- Closes the top of a robot's head and carries its microphones. 2,000 a year, indoors.
- Datum: a point on the head's seam 1,055 mm above the floor; z leans 11.5° rearward from upright, y points forward.
- Below it is the domed, open-topped head. In level sections it is 216 wide, 67 deep behind the seam and 31 before it at 25 mm under the datum; 124 wide, 40 and 26 at 3 mm above. The opening's edge lies 4 mm under the datum.
- A metal shelf at z −15 takes M3 screws at (±18, −13) and (±18, −27).
- Microphone board: 58 mm disc centred on (0, −16), underside at z 27, 2.9 mm screws at (0, −3) and (0, −29), lead downward at (0, −38).
- Round cover over it: 70 mm, seated at z 10; four hooks 6 mm wide, at 30, 150, 210 and 330°, catch at z 7.5.
- Load: only a hand pressing the cover home.

The head's opening has to disappear under a piece that also locates a board and a snap-on cover. I mould it in ABS with 2.5 mm walls, to match the body around it. It is about 160 mm wide and 92 mm deep, enough to lap over the dome, and its underside follows the dome with a 0.3 mm gap at the sides and back. Across the front the skirt stands up to 2 mm off the dome at its lower edge and nearly 3 mm at the opening's edge, but it reaches 6 mm below the opening's edge and still covers it. The side has 3 degrees of draft, and the arched top meets it on a 2.5 mm radius.

A round well, 70.6 mm across, takes the cover. Its floor is at z 10 and 2.5 mm thick, so the hooks catch under it through four slots 7 mm wide. Two bosses rise from the floor to z 27 for the board, and a 10 mm hole passes its lead.

Four hollow feet reach down to the shelf. The M3 heads sit at their bottom, on 2.5 mm of plastic, so the screws clamp only that short stack and don't pull on the visible skin. The cover then hides them.

CAD program (build123d, mm):

```python
"""Cap."""

from functools import cache
from math import cos, hypot, radians, sin, sqrt, tan
from build123d import *

REAR, FRONT = -1, 1
SIDES = (-1, 1)
BODY = [  # height, half width, depth behind the seam, depth before it, fullness behind, fullness before (2 is an ellipse)
    (16, 197, 213, 189, 2.1, 2.5),
    (55, 209, 227, 187, 2.2, 2.4),
    (95, 213, 209, 151, 2.3, 2.5),
    (140, 210, 168, 123, 2.3, 2.5),
    (200, 194, 126, 98, 2.4, 2.5),
    (280, 164, 99, 76, 2.4, 2.6),
    (370, 130, 81, 56, 2.4, 2.8),
    (460, 100, 66, 44, 2.3, 3.2),
    (550, 77, 54, 41, 2.2, 3.7),
    (630, 66, 48, 41, 2.2, 4.2),
    (700, 67, 47, 41, 2.2, 4.5),
    (760, 82, 57, 40, 2.2, 4.7),
    (815, 107, 82, 37, 2.2, 4.9),
    (865, 132, 109, 35, 2.2, 5),
    (915, 147, 122, 34, 2.2, 5),
    (960, 148, 114, 34, 2.2, 5),
    (1000, 135, 91, 33, 2.2, 5),
    (1030, 108, 67, 31, 2.2, 5),
    (1058, 62, 40, 26, 2.2, 5),
]
COVER_WALL = 2.5  # covers, cap and inserts
DRAFT = 1.5
HEAD_TILT = 11.5
NECK_Z, NECK_BLEND = 765, 90  # the seam turns back into the head's lean here
JOINT_GAP = 0.3  # round covers and inserts
FACE_Z = 925
CAP_Z, CAP_WIDE, CAP_REAR, CAP_FRONT, CAP_FULLNESS = 1055, 79, 60, 32, (2.4, 4.5)
CAP_SKIRT, CAP_CROWN, CAP_DRAFT, CAP_EDGE = -17, 29, 3, 2.5  # heights over CAP_Z, along the head's lean
CAP_ARCH, CAP_ROLL = 300, 100  # radii of its top, across and fore and aft
PUCK_D = 70
PUCK_Y = -16
PUCK_SEAT = 10
HOOK_WIDE = 6
CAP_SCREWS, CAP_FOOT = [(x * 18, y) for x in SIDES for y in (-13, -27)], -15
MIC_Z = 27
MIC_BOSSES = [(0, PUCK_Y + 13), (0, PUCK_Y - 13)]
MIC_LEAD_Y = -38
SMALL_PILOT = 2.3
SMALL_BOSS_D = 6
CLEAR = {3: 3.4, 4: 4.5, 5: 5.5}  # clearance holes


def through(rows):
    """The smooth curve through rows of (z, a, b, c), as a function of z."""
    curve = Edge.make_spline([Vector(*row[1:]) for row in rows], parameters=[row[0] for row in rows]).geom_adaptor()
    return lambda z: curve.Value(z).Coord()


body_sizes = through([row[:4] for row in BODY])
body_fullness = through([(row[0], *row[4:], row[0]) for row in BODY])


def seam(z):
    """y of the seam between the shells: upright through base and struts, then leaning back with the head."""
    rise = z - NECK_Z
    return -tan(radians(HEAD_TILT)) * (rise if rise > NECK_BLEND else max(rise + NECK_BLEND, 0) ** 2 / (4 * NECK_BLEND))


def oval(angle, fullness):
    """A point of the unit oval of that fullness."""
    c, s = cos(radians(angle)), sin(radians(angle))
    reach = (abs(c) ** fullness + abs(s) ** fullness) ** (-1 / fullness)
    return c * reach, s * reach


def skin(z, angle, side, under=0):
    """The point at height z on the rear or front skin, or that far under it; angle runs from 0 at +x to 180."""
    if under:
        start = z
        for _ in range(4):
            at = skin(start, angle, side)
            outward = (skin(start, angle + 0.01, side) - at).cross(skin(start + 0.01, angle, side) - at).normalized() * side
            start = z + under * outward.Z
        at -= outward * under
        return Vector(at.X, at.Y, z)
    half, *depths = body_sizes(z)
    c, s = oval(angle, body_fullness(z)[side > 0])
    lean = tan(radians(DRAFT)) * hypot(1, body_sizes(z + 1)[0] - half) * depths[side > 0] * s * (1 - s)
    return Vector((half - lean) * c, seam(z) + side * depths[side > 0] * s, z)


def leaning(z):
    """The head's frame on the seam at height z: x across, y up its lean, z toward the rear."""
    return Plane((0, seam(z), z), x_dir=(1, 0, 0), z_dir=(0, -cos(radians(HEAD_TILT)), -sin(radians(HEAD_TILT))))


FACE = leaning(FACE_Z)
CAP = Plane((0, seam(CAP_Z), CAP_Z), x_dir=(1, 0, 0), z_dir=FACE.y_dir)
HOOK_ANGLES = (30, 150, 210, 330)


def post(x, y, d, start, end, draft=1):
    """An upright boss or hole, of diameter d at start, growing toward the end."""
    return Solid.make_cone(d / 2, d / 2 + abs(end - start) * tan(radians(draft)), abs(end - start), Plane((x, y, start), x_dir=(0, 1, 0), z_dir=(0, 0, end - start)))


def cap_body(under):
    """The cap's oval skirt under its barrel-shaped top."""
    middle, deep = (CAP_FRONT - CAP_REAR) / 2, (CAP_FRONT + CAP_REAR) / 2
    inset = lambda z: under + z * tan(radians(CAP_DRAFT))
    plan = lambda z: Wire([Edge.make_spline([Vector((CAP_WIDE - inset(z)) * c, middle + (deep - inset(z)) * s, z) for c, s in (oval(90 + 10 * k, CAP_FULLNESS[not 9 < k < 27]) for k in range(36))], periodic=True, parameters=list(range(37)))])
    top, reach = CAP_CROWN - under, CAP_WIDE + 10
    sag = CAP_ARCH - sqrt(CAP_ARCH**2 - reach**2)
    with BuildPart() as body:
        with BuildSketch(Plane.XZ.offset(-middle)):
            with BuildLine():
                ThreePointArc((-reach, top - sag), (0, top), (reach, top - sag))
                Polyline((reach, top - sag), (reach, CAP_CROWN - CAP_ROLL), (-reach, CAP_CROWN - CAP_ROLL), (-reach, top - sag))
            make_face()
        revolve(axis=Axis((0, middle, CAP_CROWN - CAP_ROLL), (1, 0, 0)))
        add(body.part.rotate(Axis((0, middle, CAP_CROWN - CAP_ROLL), (1, 0, 0)), 180), mode=Mode.REPLACE)
        add(Solid.make_loft([plan(CAP_SKIRT - under), plan(CAP_CROWN + 2)], ruled=True), mode=Mode.INTERSECT)
        if not under:
            fillet([edge for edge in body.edges() if min((edge @ t).Z for t in (0, 0.5, 1)) > 0], CAP_EDGE)
    return body.part


def crown():
    """The top of the head, a little oversize, as the cap sees it."""
    sections = []
    for z in range(1018, 1061, 6):
        points = [skin(z, 9 * k, REAR, -JOINT_GAP) for k in range(20)] + [skin(z, 180 - 9 * k, FRONT, -JOINT_GAP) for k in range(20)]
        sections.append(Wire([Edge.make_spline(points[30:] + points[:30], periodic=True, parameters=list(range(41)))]))
    return Solid.make_loft(sections).moved(CAP.location.inverse())


@cache
def cap_forms():
    """Outer body, room, and the openings that the mould's cavity forms."""
    floor, well = PUCK_SEAT - COVER_WALL, PUCK_D + 2 * JOINT_GAP
    with BuildPart() as room:
        add(cap_body(COVER_WALL))
        add(crown())
        add([post(0, PUCK_Y, well + 4, floor, CAP_CROWN), *(post(x, y, 10.5, CAP_FOOT, floor + 1) for x, y in CAP_SCREWS)], mode=Mode.SUBTRACT)
    with BuildPart() as opening:
        add(post(0, PUCK_Y, well, PUCK_SEAT, CAP_CROWN + 2))
        add([post(x, y, SMALL_BOSS_D, MIC_Z, PUCK_SEAT - 1) - post(x, y, SMALL_PILOT - 0.2, MIC_Z - 11, MIC_Z + 1, 0.8) for x, y in MIC_BOSSES], mode=Mode.SUBTRACT)
        add([post(x, y, 6.8, CAP_FOOT + COVER_WALL, PUCK_SEAT + 1) for x, y in CAP_SCREWS])
        add([post(x, y, CLEAR[3], CAP_FOOT - 0.5, CAP_FOOT + COVER_WALL + 1) for x, y in CAP_SCREWS])
        add(post(0, MIC_LEAD_Y, 10, floor - 0.5, PUCK_SEAT + 1))
        slot = post(0, PUCK_Y, well - 0.2, floor - 0.5, PUCK_SEAT + 1) & Solid.make_box(6, HOOK_WIDE + 1, 10, Plane((well / 2 - 4.5, PUCK_Y - HOOK_WIDE / 2 - 0.5, floor - 2)))
        add([slot.rotate(Axis((0, PUCK_Y, 0), (0, 0, 1)), angle) for angle in HOOK_ANGLES])
    return cap_body(0), room.part, [opening.part]


outside, room, openings = cap_forms()
with BuildPart() as cap:
    add(outside)
    add(room, mode=Mode.SUBTRACT)
    add(openings, mode=Mode.SUBTRACT)

result = cap.part
```
